This piece closes the bottom and rear of a small tracked robot's hull and the foot of its front, between two steel side walls, 189 mm apart inside, which it joins for good. Measured from the middle of the floor's underside, the front face lies at -242.5 mm and the rear face at +244 mm; the rear rises to 56.5 mm and must slope away at the bottom to meet kerbs.

The floor holds posts for a circuit board (110 × 90 mm, centred at -112) and a 400 g battery's tray (58 × 138 mm, centred at +45), and a lanyard's stud at -60, 72 mm to the right as seen from the front. The rear face holds two lamps with 10 mm barrels at ±72.5 mm and a 12 mm button in the middle, all 38 mm up. Covers are screwed on with M4 at ±54 mm, 8.5 mm up in front, and at ±50 mm, 46.5 mm up behind. Dust must stay out, weight counts, and 300 are needed a year.

The floor carries little more than a circuit board and a 400 g battery, so 1.2 mm sheet is enough. S235 welds to the walls and folds easily, and at 300 a year laser cutting and bending need no dedicated tool.

One strip with three bends makes the front lip, the floor, a 45 degree chin and the rear face, so there is no seam across the floor. The chin starts 17 mm before the rear face and rises 17 mm.

Posts and stud are clinched into 4.2 and 4 mm holes, which they fill, and the screws close the posts' bores, so the floor stays shut. Clinch nuts in 5.4 mm holes give the covers' M4 screws a thread that 1.2 mm sheet could not. Lamps and button pass through holes 0.4 mm wider than their barrels. Two notches in the rear's top edge leave room for the bends of the rear cover's tabs. Powder coating follows welding.

The model, in build123d:

```python
"""Belly. Heights count from the ground, so the floor's underside, the brief's zero, lies at z = 55; the front looks to -y."""

import math
from build123d import *

DECK = 113  # top of the lid above the ground
SHEET, WALL, BELLY_T = 1.5, 2, 1.2  # covers and bulkhead, side walls, belly; each is its sheet's inner bend radius too
HULL_Y = 244
WALL_OUT = 96.5
WALL_IN = WALL_OUT - WALL
RIM = DECK - SHEET  # the covers lie here
BELLY = DECK - 58  # underside of the floor
CHIN = DECK - 41  # the lamp face turns in at 45 degrees here
LIP_Y, LIP_TOP = SHEET - HULL_Y, DECK - 43  # the floor's turned-up end behind the nose plate
NOSE_SCREW_X = 54
NOSE_SCREW_Z = DECK - 49.5
HANDLE_X = 72
HANDLE_L = 128
HANDLE_LEG = 8
ANCHOR = (HANDLE_X, (HANDLE_LEG - HANDLE_L) / 2)
PANEL_TAB_X = 50
PANEL_TAB_W = 12
PANEL_SCREW_Z = DECK - 11.5
LAMP_X = 72.5
LAMP_Z = DECK - 20
LAMP_BARREL = 10
BARREL = 12
BOARD_AT = (0, -112)
BOARD_POSTS = (110, 90)
PACK_Y = 45
TRAY_POSTS = (58, 138)
CLINCH = {4: (5.4, 7.9, 2), 5: (6.4, 8.7, 2), 6: (8.7, 11, 4)}  # shank, body, height
POST_D, STUD = 4.2, (4, 8)
SIDES = (1, -1)


def polar(r, degrees, about=(0, 0)):
    return about[0] + r * math.cos(math.radians(degrees)), about[1] + r * math.sin(math.radians(degrees))


def bearing_of(a, b):
    return math.degrees(math.atan2(b[1] - a[1], b[0] - a[0]))


def both(x, *rest):
    return [(side * x, *rest) for side in SIDES]


def folded(points, t):
    """The section of a bent sheet, whose outside runs through points and turns left at each bend."""
    ways = [bearing_of(a, b) for a, b in zip(points, points[1:])]
    with BuildSketch(mode=Mode.PRIVATE) as section:
        with BuildLine():
            for depth in (0, t):
                last = polar(depth, ways[0] + 90, points[0])
                for corner, way, onward in zip(points[1:], ways, ways[1:]):
                    turn = (onward - way) % 360
                    centre = polar(2 * t / math.cos(math.radians(turn / 2)), way + turn / 2 + 90, corner)
                    arc = [polar(2 * t - depth, way - 90 + turn * f, centre) for f in (0, 0.5, 1)]
                    Line(last, arc[0])
                    ThreePointArc(*arc)
                    last = arc[2]
                Line(last, polar(depth, ways[-1] + 90, points[-1]))
            for k in (0, -1):
                Line(points[k], polar(t, ways[k] + 90, points[k]))
        make_face()
    return section.sketch


BOARD_HOLES = [(BOARD_AT[0] + x, BOARD_AT[1] + y) for y in (-BOARD_POSTS[1] / 2, BOARD_POSTS[1] / 2) for x, in both(BOARD_POSTS[0] / 2)]
TRAY_HOLES = [(x, PACK_Y + y) for y, in both(TRAY_POSTS[1] / 2) for x, in both(TRAY_POSTS[0] / 2)]

with BuildPart() as belly:
    with BuildSketch(Plane.YZ):
        add(folded([(LIP_Y, LIP_TOP), (LIP_Y, BELLY), (HULL_Y - (CHIN - BELLY), BELLY), (HULL_Y, CHIN), (HULL_Y, RIM)], BELLY_T))
    extrude(amount=WALL_IN, both=True)
    with BuildSketch(Plane.XZ.offset(-HULL_Y)):
        with Locations((0, LAMP_Z)):
            Circle(BARREL / 2 + 0.2)
        with Locations(*both(LAMP_X, LAMP_Z)):
            Circle(LAMP_BARREL / 2 + 0.2)
        with Locations(*both(PANEL_TAB_X, PANEL_SCREW_Z)):
            Circle(CLINCH[4][0] / 2)
        with Locations(*both(PANEL_TAB_X, RIM)):
            Rectangle(PANEL_TAB_W + 1, 2 * SHEET + 0.4)  # room for the bends of the panel's tabs
    extrude(amount=BELLY_T, mode=Mode.SUBTRACT)
    with BuildSketch(Plane.XZ.offset(-LIP_Y)):
        with Locations(*both(NOSE_SCREW_X, NOSE_SCREW_Z)):
            Circle(CLINCH[4][0] / 2)
    extrude(amount=-BELLY_T, mode=Mode.SUBTRACT)
    with BuildSketch(Plane.XY.offset(BELLY)):
        with Locations(*BOARD_HOLES, *TRAY_HOLES):
            Circle(POST_D / 2)
        with Locations(ANCHOR):
            Circle(STUD[0] / 2)
    extrude(amount=BELLY_T, mode=Mode.SUBTRACT)

result = belly.part
```
